- Outward half of a toy robot's right forearm: the side that everyone sees.
- All sizes are from the elbow axis on the seam; x outward, y to the rear, z up.
- Upper arm: 6.2 mm thick, bears at x = 4.5, with a 3.5 mm stub to x = 6.1. A heel behind it reaches y = 8.4.
- The elbow must stop straight and at 90 degrees forward.
- Hand stem: neck 4.6 (x) × 4.4 mm (y) at y = 3.2, shoulder at z = -19.85, a wider head with its underside at z = -18.1.
- Hand ring: radius 8.25 mm about x = 1.4, z = -30.4, 15 mm long in y. The styling wants it partly covered from outside.
- The inner half closes at x = 0; its screw comes from that side at y = 3.4, z = -9.4. It is a 2 × 8 mm thread-forming screw with its head seated at x = -1.5.
- Loads: 67 N pull on the hand, shared with the inner half; 20 N at the ring's centre against either stop.
- Make 100,000 a year.

No screw may show on this face, so the boss is here, 4.2 mm across with a 1.6 mm pilot, and the screw comes from the inner half. The shell is ABS, injection moulded, with 1.5 mm walls. Left solid, three spots behind this face would leave sink marks on it: the cheek beside the elbow's slot and the root of the guard below the wrist would each be over 4 mm thick, and a pilot of 8 mm would leave the boss solid for its last 1 mm. So the pilot runs on to x = 9, and the guard's root is hollowed from the seam side, below the end wall at z = -19.8, to 1.5 mm under the skin. A thin rib stays there, in line with the hand's neck, and backs the end wall against the pull.

The cheek is cored from the slot, by a pocket to the rear of the stub's hole and by the hole itself, which runs on, both to 1.5 mm under the skin. Below and in front of the hole a spot about 3.5 mm thick has to stay, for the stub's bearing and the slot's floor, and it can still sink. The mould's gate therefore goes on the cheek's top edge, where it packs this spot longest. If the first mouldings still show a mark, a light texture on this face must hide it.

The slot for the upper arm has its floor at z = -3.1. The arm's heel lands there when the elbow is straight, and the arm's front face lies on it at 90 degrees. In that bent position 20 N at the hand bears on the floor's front edge, about 5.5 mm from the axis: 20 × 30.4 / 5.5 = 110 N. This is the hardest-worked spot and needs a test.

The stub turns in a 3.7 mm hole. The end wall is notched for the hand's neck and holds its head.

Below the wrist the shell runs on as a round guard to z = -25.4. It covers the top 3 mm of the hand ring and passes about 0.3 mm from it. A guard down to z = -27.3 would be only about 0.3 mm thick at its tip, and its sides would run out to a feather edge. Such an edge may not fill and can chip. This one is about 1.1 mm thick under its hollow and 0.9 mm at the thinnest part of its edge. A shallow hollow, 0.4 mm deep, decorates it.

CAD program (FreeCAD, mm):

```python
"""Right forearm outer. It is drawn as the left one and mirrored at the end, so outward is -x in the result."""

import math
import FreeCAD as App
import Part
from FreeCAD import Vector

ARM_WALL = 1.5
DRAFT, RIB_DRAFT = 1.0, 0.6
SHUT_LEAN = 3  # of the sides of a notch or window, where the mould's core shuts on its cavity
PLAY = 0.2
PILOT_D = 1.6
BOSS_D = 4.2
RING_CORD = 1.5
LINK_W = 9
LINK_T = 6.2
STUB_D = 3.5
STUB_L = 1.6
CHEEK = LINK_W / 2  # how far the side of the forearm's slot stands from the seam
# Each row: z, front, rear, depth
FOREARM_ROWS = [(4.2, -2.6, 4.4, 7.2), (2.2, -3.9, 6.0, 8.1), (0, -4.6, 7.4, 8.8), (-3.3, -5.2, 9.3, 9.6), (-8, -6.2, 11.4, 10.4),
                (-13.5, -6.5, 13.2, 10.7), (-19.5, -5.9, 14.0, 10.5), (-24, -4.4, 11.4, 10.2), (-28.5, -1.4, 7.2, 9.8)]
FOREARM_END, FOREARM_SCREW = -19.8, (3.4, -9.4)
GUARD_UNDERSIDE = [(3.6, -19.9), (7.8, -24.2), (9.2, -27.4)]  # clears the hand's ring by 0.3
GUARD_AT, GUARD_SIZE = (3.5, -19), (7.4, 6.4)  # its round tip, which ends where the guard is still 0.9 thick
GUARD_RIB_T = 0.5  # backs the end wall; it thickens outward, for draft
CHEEK_POCKET = (3.4, 12, -2.8, 1.6)  # behind the stub's hole, clear of the upper arm's friction pad: two y, two z
PANEL_AT, PANEL_SIZE, PANEL_DEPTH = (3.7, -22), (7.4, 10.4), 0.4  # the hollow over the guard
BRACER, BRACER_HEIGHT = [(5.6, -2), (5.6, -4.5), (4, -8.6), (4, -21)], 0.5  # the raised front, one side
WRIST_Y = 3.2
WRIST_T = 4.4
WRIST_NECK_W = 4.6
OUTWARD = Vector(1, 0, 0)


def slope(degrees):
    return math.tan(math.radians(degrees))


def pin(at, way, d, length, taper=0.0):
    """A round pin, d across where it starts; it widens by taper degrees a side."""
    if not taper:
        return Part.makeCylinder(d / 2, length, at, way)
    return Part.makeCone(d / 2, d / 2 + length * slope(taper), length, at, way)


def widened(corners, by):
    """The corners of a polygon moved out square to its sides."""
    points = [Vector(c[0], c[1], 0) for c in corners]
    sides = list(zip(points, points[1:] + points[:1]))
    turn = math.copysign(1, sum(a.cross(b).z for a, b in sides))
    normals = [(b - a).normalize().cross(Vector(0, 0, turn)) for a, b in sides]
    return [p + (m + n) * (by / (1 + m.dot(n))) for p, m, n in zip(points, normals[-1:] + normals, normals)]


def prism(plane, corners, depth, taper=0.0):
    """A polygon drawn along the plane's normal; it widens by taper degrees a side."""
    wires = []
    for level in (0, depth):
        grow = abs(level) * slope(taper)
        points = [plane.multVec(Vector(p.x, p.y, level)) for p in widened(corners, grow)]
        wires.append(Part.makePolygon(points + points[:1]))
    return Part.makeLoft(wires, True, True)


def open_slot(plane, corners, depth):
    """A slot in a half shell, drawn as it is at its floor. It opens toward the seam, for the mould's core to shut on its cavity."""
    return prism(plane, widened(corners, abs(depth) * slope(SHUT_LEAN)), depth, -SHUT_LEAN)


def rectangle(u0, u1, v0, v1):
    return [(u0, v0), (u1, v0), (u1, v1), (u0, v1)]


def at_y(y):
    """The plane of (x, z) at y; its normal points to the front."""
    return App.Placement(Vector(0, y, 0), App.Rotation(Vector(1, 0, 0), 90))


def at_x(x):
    """The plane of (y, z) at x."""
    return App.Placement(Vector(x, 0, 0), App.Rotation(Vector(1, 1, 1), 120))


def elliptic_prism(centre, major, minor, length):
    """An ellipse drawn outward; major and minor are its half axes."""
    edge = Part.Ellipse(centre + major, centre + minor, centre).toShape()
    return Part.Face(Part.Wire([edge])).extrude(OUTWARD * length)


def screw_boss(at, way, length=40):
    return pin(at, way, BOSS_D, length, RIB_DRAFT)


def pilot_hole(at, way, depth):
    """The pilot of a thread-forming screw, with its lead-in."""
    lead = 0.3
    mouth = Part.makeCone(PILOT_D / 2 + lead, PILOT_D / 2, lead, at, way)
    bore = Part.makeCone(PILOT_D / 2, PILOT_D / 2 - depth * slope(RIB_DRAFT), depth - lead, at + way * lead, way)
    return mouth.fuse(bore)


def blend(rows, count):
    """Rows at even steps on curves that pass through the given ones and never overshoot them."""
    steps = [abs(b[0] - a[0]) for a, b in zip(rows, rows[1:])]
    rates = [[(v - u) / h for u, v in zip(a, b)] for a, b, h in zip(rows, rows[1:], steps)]
    slopes = [rates[0], *([2 * p * q / (p + q) if p * q > 0 else 0 for p, q in zip(a, b)] for a, b in zip(rates, rates[1:])), rates[-1]]
    run, out = [0], []
    for h in steps:
        run.append(run[-1] + h)
    for i in range(count):
        s = i * run[-1] / (count - 1)
        k = min(sum(1 for r in run if r <= s), len(steps)) - 1
        t, h = (s - run[k]) / steps[k], steps[k]
        out.append([(1 + 2 * t) * (1 - t) ** 2 * a + t * (1 - t) ** 2 * h * p + t * t * (3 - 2 * t) * b + t * t * (t - 1) * h * q
                    for a, b, p, q in zip(rows[k], rows[k + 1], slopes[k], slopes[k + 1])])
    return out


def forearm_hull(inset=0.0):
    """A half forearm as a solid body, with chamfered corners and a crowned face; with an inset, a body under its skin."""
    sections = []
    for z, front, rear, depth in blend(FOREARM_ROWS, 10):
        front, rear, depth = front + inset, rear - inset, depth - inset
        corner = 0.13 * (rear - front)
        flank = [Vector(0, front, z), Vector(0.56 * depth, front + 0.2, z), Vector(0.84 * depth, front + corner, z)]
        other = [Vector(p.x, front + rear - p.y, z) for p in reversed(flank)]
        crown = Part.Arc(flank[-1], Vector(depth, (front + rear) / 2, z), other[0]).toShape()
        points = other + flank
        lines = [Part.LineSegment(a, b).toShape() for a, b in zip(points, points[1:])]
        sections.append(Part.Wire([crown, *lines]))
    return Part.makeLoft(sections, True, False, False, 8)


def hand_room():
    """What is cut from the forearm's end: what lies inside the guard."""
    edge = [(-1, FOREARM_END + 0.15), *GUARD_UNDERSIDE, (13, GUARD_UNDERSIDE[-1][1] + 0.2), (13, -32), (-1, -32)]
    return prism(at_y(20), edge, 30)


def forearm_room(inset):
    return forearm_hull(inset).common(
        prism(at_x(0), rectangle(-20, 20, FOREARM_END + inset, -LINK_T / 2 - 0.05 - inset), 12, -DRAFT))


def forearm_openings():
    """The elbow's slot, the hollow in its floor (it clears the upper arm's round end), its bearing, and the wrist's seat."""
    slot = open_slot(at_x(0), rectangle(-12, 16, -LINK_T / 2, 6), CHEEK)
    hollow = pin(Vector(0, 0, 0), OUTWARD, STUB_D + 2 * RING_CORD + 3 * PLAY, CHEEK, -RIB_DRAFT)
    bearing = pin(Vector(0, 0, 0), OUTWARD, STUB_D + PLAY, CHEEK + STUB_L + PLAY)
    half = (WRIST_T + PLAY) / 2
    wrist = prism(at_x(0), rectangle(WRIST_Y - half, WRIST_Y + half, FOREARM_END - 0.3, FOREARM_END + ARM_WALL + 0.3), (WRIST_NECK_W + PLAY) / 2)
    return [slot, hollow, bearing, wrist]


def forearm_cores():
    """Against sink marks: the stub's hole run on, a pocket in the cheek, and two in the guard's root with a rib between them."""
    hole = pin(Vector(1, 0, 0), OUTWARD, STUB_D, 10, -RIB_DRAFT)
    front, rear = WRIST_Y - GUARD_RIB_T / 2, WRIST_Y + GUARD_RIB_T / 2
    pockets = [CHEEK_POCKET, (-20, front, -30, FOREARM_END), (rear, 20, -30, FOREARM_END)]
    return [hole, *(prism(at_x(1), rectangle(*pocket), 12, -RIB_DRAFT) for pocket in pockets)]


def make_left_forearm_outer():
    screw = Vector(0, *FOREARM_SCREW)
    room = forearm_room(ARM_WALL).cut(screw_boss(screw, OUTWARD, 12))

    bracer = prism(at_y(0), [(0, BRACER[0][1]), *BRACER, (0, BRACER[-1][1])], 10)
    bracer = bracer.common(forearm_hull(-BRACER_HEIGHT))
    half = forearm_hull().fuse(bracer).removeSplitter()

    panel = elliptic_prism(Vector(6, *PANEL_AT), Vector(0, 0, -PANEL_SIZE[1]), Vector(0, PANEL_SIZE[0], 0), 6)
    half = half.cut(panel.cut(forearm_hull(PANEL_DEPTH)))

    tip = elliptic_prism(Vector(0, *GUARD_AT), Vector(0, GUARD_SIZE[0], 0), Vector(0, 0, GUARD_SIZE[1]), 12)
    below = Part.makeBox(12, 30, 12, Vector(0, GUARD_AT[0] - 15, FOREARM_END - 0.6 - 12))
    half = half.cut(below.cut(tip))

    # The top leans for draft
    top = FOREARM_ROWS[0][0] - 0.05
    half = half.cut(prism(at_y(20), [(-1, top + slope(DRAFT)), (13, top - 13 * slope(DRAFT)), (13, 10), (-1, 10)], 40))

    half = half.cut(hand_room())
    half = half.cut(room)
    half = half.cut(forearm_openings())

    # Each core ends at the wall, and so does the pilot
    within = forearm_hull(ARM_WALL)
    for core in forearm_cores():
        half = half.cut(core.common(within))
    half = half.cut(pilot_hole(screw, OUTWARD, 9))
    return half.removeSplitter()


piece = make_left_forearm_outer()

result = piece.mirror(Vector(0, 0, 0), Vector(1, 0, 0))
Part.show(result)
```
